The main brush of a robot vacuum turns at 1,400 rpm, clockwise seen from its driven end, in a tunnel of 21 mm radius. Its core carries bristles and rubber flaps and should move dirt toward a suction port 100 mm wide at mid-length.

Positions along the axis count from the middle:
- End pieces: their shields lie at ±73 mm. Each has a round plug, 14.7 mm across and 6.5 mm long. The driving one also has a cross key, 2 mm wide, 17 mm across and 2.6 mm long.
- Bristle tufts: 2 mm thick, held by wire anchors in holes at least 4 mm deep; tips at 19.9 mm radius.
- Four flaps, 1.5 mm thick, in two opposite rows, from 33 to 70.5 mm on either side; inner edge at 10.2 mm radius, outer at 19.9.
- Guard bars, 2 mm wide, cross the brush at ±30 mm. Tufts must miss them.
- Torque: 0.1 N m at a jam.
- 150,000 a year.

The tufts' holes set the wall. A plain tube of 10 mm radius with a bore for the 14.7 mm plugs has only 2.6 mm, too thin for holes 4 mm deep. I add two ridges that rise to 12.6 mm radius. The holes then keep 0.6 mm under their drilled points.

The ridges form a V whose ends lead by 70 degrees, so they sweep dirt toward the middle. Tufts stand every 4 mm, one row offset by 2 mm against the other, so each row sweeps the other's gaps. Leaving out places within 3 mm of the bars' centres gives 65 tufts.

Low rails on the two sides between the ridges carry grooves 2.4 mm deep, into which the flaps are glued. A slot across one end takes the key: 0.1 N m puts about 2 MPa on its sides.

I mould it in ABS, with a long tapered core from each end and a 2 mm web between them, and drill the tuft holes afterwards because they point many ways.

The model, in FreeCAD:

```python
"""Roller core. A tube with grooved rails for the flaps, and two V ridges in which the tufts' blind holes are two diameters deep."""

import FreeCAD as App
import Part
from FreeCAD import Vector
from math import hypot, radians, sin, tan

SIDES = (1, -1)
DRAFT = 0.6
CORE_R = 10
CORE_HALF = 73
TUFT_PITCH, TUFT_HALF, TUFT_D, TUFT_SWEEP, TUFT_RIDGE_R, FLAP_FROM = 4, 72, 2, 70, 12.6, 33
CROSS_RIB_X = 30

ORIGIN = Vector(0, 0, 0)
X, Y, Z = Vector(1, 0, 0), Vector(0, 1, 0), Vector(0, 0, 1)


def oblong(z0, z1, x0, x1, y):
    """A rectangle across y."""
    return Part.makePolygon([Vector(x0, y, z0), Vector(x1, y, z0), Vector(x1, y, z1), Vector(x0, y, z1), Vector(x0, y, z0)])


def both(shape, normal):
    """A shape and its mirror image."""
    return [shape, shape.mirror(ORIGIN, normal)]


PLUG_DEPTH = 7
CORE_BORE_R = 7.4
CORE_DRAFT = 0.52
FLAP_T = 1.5
TUFT_ROOT_R = TUFT_RIDGE_R - 2 * TUFT_D
FLAP_ROOT_R = 10.2


def tuft_angle(z):
    """The ends of the V lead, so that it gathers the dirt toward the throat."""
    return TUFT_SWEEP * (0.5 - abs(z) / TUFT_HALF)


TUFT_PLACES = [(row + tuft_angle(z), z) for row, start in ((0, TUFT_PITCH), (180, TUFT_PITCH // 2)) for z in range(start - TUFT_HALF, TUFT_HALF, TUFT_PITCH) if abs(abs(z) - CROSS_RIB_X) >= 3]


def tuft_ridge(x):
    """One row's ridge, seen along x; it widens with the draft toward the axis."""
    grow = (TUFT_RIDGE_R - x) * tan(radians(DRAFT))
    peak = (CORE_R + TUFT_RIDGE_R) / 2 * sin(radians(tuft_angle(0)))
    slope = 2 * peak / TUFT_HALF
    half_width = 2.2 + grow * hypot(1, slope)
    stations = [(TUFT_HALF + grow) * k for k in (-1, 0, 1)]
    points = [Vector(x, peak - slope * abs(z) + half_width, z) for z in stations]
    points += [Vector(x, peak - slope * abs(z) - half_width, z) for z in stations[::-1]]
    return Part.makePolygon(points + points[:1])


def core_bore(z):
    return CORE_BORE_R - (CORE_HALF - abs(z)) * tan(radians(CORE_DRAFT))


drilled = True

# The envelope's seam is turned away from the ridges, so that their crests stay whole
envelope = Part.makeCylinder(TUFT_RIDGE_R, 2 * CORE_HALF, Vector(0, 0, -CORE_HALF)).rotated(ORIGIN, Z, 90)
ridge = Part.makeLoft([tuft_ridge(1), tuft_ridge(TUFT_RIDGE_R + 1)], True, True).common(envelope)
ridges = [ridge, ridge.rotated(ORIGIN, Z, 180)]

rail_foot, rail_top = CORE_R - 0.6, FLAP_ROOT_R + 2.4
lean = (rail_top - rail_foot) * tan(radians(1))
rail = Part.makeLoft([
    oblong(-CORE_HALF + 1, -FLAP_FROM + 1.5, -2.3, 2.3, rail_foot),
    oblong(-CORE_HALF + 1 + lean, -FLAP_FROM + 1.5 - lean, -2.3 + lean, 2.3 - lean, rail_top),
], True, True)
rails = [r for half in both(rail, Z) for r in both(half, Y)]

core = Part.makeCylinder(CORE_R, 2 * CORE_HALF, Vector(0, 0, -CORE_HALF))
core = core.multiFuse(ridges + rails)

groove_length = CORE_HALF - 2.4 - (FLAP_FROM - 0.1)
groove = Part.makeBox(FLAP_T, 20 - FLAP_ROOT_R, groove_length, Vector(-FLAP_T / 2, FLAP_ROOT_R, -CORE_HALF + 2.4))
for half in both(groove, Z):
    for g in both(half, Y):
        core = core.cut(g)

for side in SIDES:
    plug_z = CORE_HALF - PLUG_DEPTH
    core = core.cut(Part.makeCone(core_bore(1), core_bore(plug_z), plug_z - 1, Vector(0, 0, side * 1), Z * side))
    core = core.cut(Part.makeCylinder(CORE_BORE_R, PLUG_DEPTH, Vector(0, 0, side * plug_z), Z * side))

core = core.cut(Part.makeBox(2.2, 2 * (CORE_BORE_R + 1.3), 2.8, Vector(-1.1, -CORE_BORE_R - 1.3, CORE_HALF - 2.8)))

if drilled:
    tip = 0.3 * TUFT_D
    hole = Part.makeCylinder(TUFT_D / 2, TUFT_RIDGE_R + 1 - TUFT_ROOT_R, Vector(TUFT_ROOT_R, 0, 0), X)
    hole = hole.fuse(Part.makeCone(0, TUFT_D / 2, tip, Vector(TUFT_ROOT_R - tip, 0, 0), X))
    core = core.cut([hole.rotated(ORIGIN, Z, a).translated(Vector(0, 0, z)) for a, z in TUFT_PLACES])

result = core
Part.show(result)
```
